This intermediate shaft in a robot's elbow gearbox carries up to 62 N m at about 225 rpm in oil, and slides 3 mm each way under a spring so that tapered teeth stay free of play. From the outer end of the first needle bearing, the needles (15 mm shaft) lie at 0 to 12 and 73 to 85 mm, the driven wheel's teeth at 19 to 54, and a pressed-on wheel of 18 mm bore with a 4 × 8 mm key at 57.5 to 68.5. The driven wheel has module 1.5, 109 teeth and shift −0.4, lies 93 mm away, and its flanks lean 0.8° with the thin end toward the pressed-on wheel. A blind floor lies at −5.5 and the head of a spring plunger at 107; its 9.9 mm stem reaches 10 mm back from there, against a spring 9.5 mm in diameter and 43 mm long. We need 2,000 a year.

Fifteen teeth suit the 93 mm centre distance, with a shift of +0.4 to avoid undercut. They are cut into the shaft itself and are 42 mm long, so the wheel's 35 mm stay covered through the 3 mm of float each way. Each flank leans 0.8°, thick toward the pressed-on wheel. The tips fall slightly toward the thin end.

The tooth load of 5.9 kN bends the shaft with about 104 N m between the needles. On the 19.9 mm root circle that is 134 MPa.

Both journals are 15 mm. The wheel's seat is 18.06 mm, so the press fit carries the torque. The spring lies in a 10 mm bore, 50 mm deep: 43 for the coil and 7 for the stem. Only 1.5 mm of steel remains under the keyseat, so the key is only a reserve.

The shaft is turned from 16MnCr5 bar, hobbed and case-hardened, because needles run directly on it, then ground on its journals and on the wheel's seat.

The model, in CadQuery:

```python
"""Elbow pinion shaft. Z runs along it from the first needle bearing toward the plunger; the brief's zero, that bearing's outer end, lies at z = 20."""

import math
import cadquery as cq


def polar(r, angle):
    return r * math.cos(math.radians(angle)), r * math.sin(math.radians(angle))


SHRINK_FIT = 0.06  # interference of the pressed-on wheel
WEDGE = 0.8
WEDGE_TIP = 0.25
WEDGE_PLAY = 0.005
KEY_DEPTH = 2.5  # DIN 6885: in the shaft
MODULE, TEETH, SHIFT = 1.5, 15, 0.4
PINION_START, PINION_END = 35.5, 77.5
WHEEL_END = 88.5
NEEDLE_D, NEEDLE_WIDTH = 15, 12
SPRING_FITTED = 43
SHAFT_END = 124
KEY_WIDTH, KEY_LENGTH, KEY_SHAFT, KEY_AT = 4, 8, 18, 83
FLOAT = 3
FLOAT_ROOM = 3.5
SPRING_BORE = 10
PLUNGER_STEM = 7
EDGE = 0.3

needle_foot = PINION_START - FLOAT_ROOM - NEEDLE_WIDTH  # Where the first needle bearing starts.
shaft_foot = needle_foot + 1 - FLOAT


def thinning(z):
    """What is taken off a tooth's thickness at that level. Each flank of a wedge tooth leans by the gear's wedge angle."""
    return WEDGE_PLAY - (2 * z - PINION_START - PINION_END) * math.tan(math.radians(WEDGE))


def stub(z):
    """Modules by which the tips of a wedge pinion are lower at that end, if it is the thin one."""
    return WEDGE_TIP if 2 * z < PINION_START + PINION_END else 0


def flank(module, teeth, shift, thin, short=0):
    """An involute flank of 20 degrees from root to tip: (radius, degrees from the tooth's middle)."""
    angle, pitch = math.radians(20), module * teeth / 2
    base, root, tip = pitch * math.cos(angle), pitch + module * (shift - 1.25), pitch + module * (shift + 1 - short)
    half = (math.pi / 2 + 2 * shift * math.tan(angle) - thin) / teeth + math.tan(angle) - angle
    low, high = (math.sqrt(max(r / base, 1.0005) ** 2 - 1) for r in (root + 0.1 * module, tip))
    rolls = [math.sqrt(low ** 2 + (high ** 2 - low ** 2) * f) for f in (0, 0.12, 0.35, 0.65, 1)]
    points = [(base * math.hypot(1, t), math.degrees(half - t + math.atan(t))) for t in rolls]
    return [(root, points[0][1] + math.degrees(0.04 * module / root))] + points


def tooth_outline(z):
    side = flank(MODULE, TEETH, SHIFT, thinning(z) / MODULE, stub(z))
    step = 360 / TEETH
    outline = cq.Workplane("XY", origin=(0, 0, z))
    for k in range(TEETH):
        up, down = ([polar(r, k * step + hand * a) for r, a in side] for hand in (-1, 1))
        outline = outline.lineTo(*up[0]) if k else outline.moveTo(*up[0])
        outline = (
            outline.lineTo(*up[1])
            .threePointArc(up[2], up[3])
            .threePointArc(up[4], up[5])
            .lineTo(*down[5])
            .threePointArc(down[4], down[3])
            .threePointArc(down[2], down[1])
            .lineTo(*down[0])
        )
    return outline.close().val()


shaft = (
    cq.Workplane("XY", origin=(0, 0, shaft_foot))
    .circle(NEEDLE_D / 2)
    .extrude(SHAFT_END - shaft_foot)
    .faces("<Z or >Z")
    .edges()
    .chamfer(EDGE)
)

wheel_seat = (
    cq.Workplane("XY", origin=(0, 0, PINION_END))
    .circle((KEY_SHAFT + SHRINK_FIT) / 2)
    .extrude(WHEEL_END - PINION_END)
    .faces(">Z")
    .edges()
    .chamfer(EDGE)
)

teeth = cq.Solid.makeLoft([tooth_outline(PINION_START), tooth_outline(PINION_END)], True)

keyseat = (
    cq.Workplane("YZ", origin=(KEY_SHAFT / 2 - KEY_DEPTH, 0, KEY_AT))
    .slot2D(KEY_LENGTH, KEY_WIDTH, 90)
    .extrude(KEY_WIDTH)
)

spring_depth = PLUNGER_STEM + SPRING_FITTED
spring_bore = (
    cq.Workplane("XY", origin=(0, 0, SHAFT_END - spring_depth))
    .circle(SPRING_BORE / 2)
    .extrude(spring_depth)
)

result = shaft.union(cq.Workplane(obj=teeth)).union(wheel_seat).cut(keyseat).cut(spring_bore)
```
